A backrest mast slides fore and aft between two plates on a lifting frame. Design the plate. Positions are from the axis of the lower cross tube.

- Two 25 mm cross tubes, the second 100 mm above the first, carry the plate, which must lock to them.
- The mast has two 12 mm pins, 80 mm apart, 150 mm above the datum. At the rear end of its travel they stand 30 mm ahead and 50 mm behind; it moves 90 mm forward from there and must stop at both ends.
- A 24 mm clamping washer follows the middle of the pins on the outer face.
- With the mast back, lugs beside it fill the room more than 105 mm ahead and up to 125 mm high.
- A 16 mm rod crosses 60 mm ahead and 37 mm up.
- Load: 500 N on the mast, 323 mm ahead, shared by two plates.
- 60 a year.

The pins turn the load into a couple. With the mast back, 500 N acts 333 mm ahead of their middle, so the front pin presses on each plate with (500 × 333 / 80 + 250) / 2 = 1.17 kN. On a 12.7 mm plate that is 8 MPa of bearing pressure. I use 6061, laser-cut, with the slot and tube seats milled in one set-up so that they stay parallel, then powder coated with the slot, seats and threads masked: a coat of 0.06 to 0.1 mm a side would use up the pins' 0.06 mm of play.

One 12.06 mm slot guides both pins, and its two ends are the travel stops. With the mast forward, the front pin bears on a lip 15 mm high: 884 N × 17 mm gives 32 MPa.

The outline is stepped. It passes 4 mm above and 2 mm behind the lugs, and its lower leg starts behind the cross rod. The seats are 25.1 mm, so the plate slides along the tubes; M6 set screws from the rear edge lock it. Two M6 bolts tie the pair together.

CAD program (CadQuery, mm):

```python
"""Mast cheek. x runs to the rear and y up; the lower cross tube's axis is at x = 205, y = 925."""

import cadquery as cq

T13 = 12.7
CLEAR = {2: 2.4, 3: 3.4, 4: 4.5, 5: 5.5, 6: 6.6, 8: 9, 12: 13}
TUBE_D = 25
TUBES = [(205, 1025), (205, 925)]
BAR_FREE = 0.1
MAST_TRAVEL = 90
MAST_PIN_D = 12
MAST_PIN_Y = (175, 255)
MAST_PIN_Z = 1075
MAST_CHEEK_REAR = 240
MAST_CHEEK_OUTLINE = [(102, 1000), (170, 1000), (170, 895), (MAST_CHEEK_REAR, 895), (MAST_CHEEK_REAR, 1040), (275, 1052), (275, 1108), (80, 1108), (65, 1095), (65, 1054), (102, 1054)]
MAST_BOLTS = [(140, 1020), (205, 975)]


def set_screw_hole(size, t, centre, d, start):
    """In a plate's rear edge, from start to the hole of diameter d about centre."""
    depth = start[0] - centre[0] - d / 2 + 2
    return cq.Workplane("YZ", origin=(*start, t / 2)).circle(size / 2).extrude(-depth)


first, last = MAST_PIN_Y[0] - MAST_TRAVEL, MAST_PIN_Y[1]
slot_width = MAST_PIN_D + 0.06

cheek = (
    cq.Workplane("XY")
    .polyline(MAST_CHEEK_OUTLINE)
    .close()
    .extrude(T13)
    .edges("|Z")
    .fillet(5)
)
cheek = (
    cheek.faces(">Z")
    .workplane(origin=(0, 0, 0))
    .center((first + last) / 2, MAST_PIN_Z)
    .slot2D(last - first + slot_width, slot_width)
    .cutThruAll()
)

# ISO 273 clearance holes
cheek = cheek.faces(">Z").workplane(origin=(0, 0, 0)).pushPoints(MAST_BOLTS).hole(CLEAR[6])

for tube in TUBES:
    cheek = cheek.cut(set_screw_hole(6, T13, tube, TUBE_D, (MAST_CHEEK_REAR, tube[1])))

# Bored through a plate in one set-up, so that all plates have the same pitch.
seat_d = TUBE_D + BAR_FREE
cheek = (
    cheek.faces(">Z")
    .workplane(origin=(0, 0, 0))
    .pushPoints(TUBES)
    .cskHole(seat_d, seat_d + 1, 90)
)

result = cheek
```
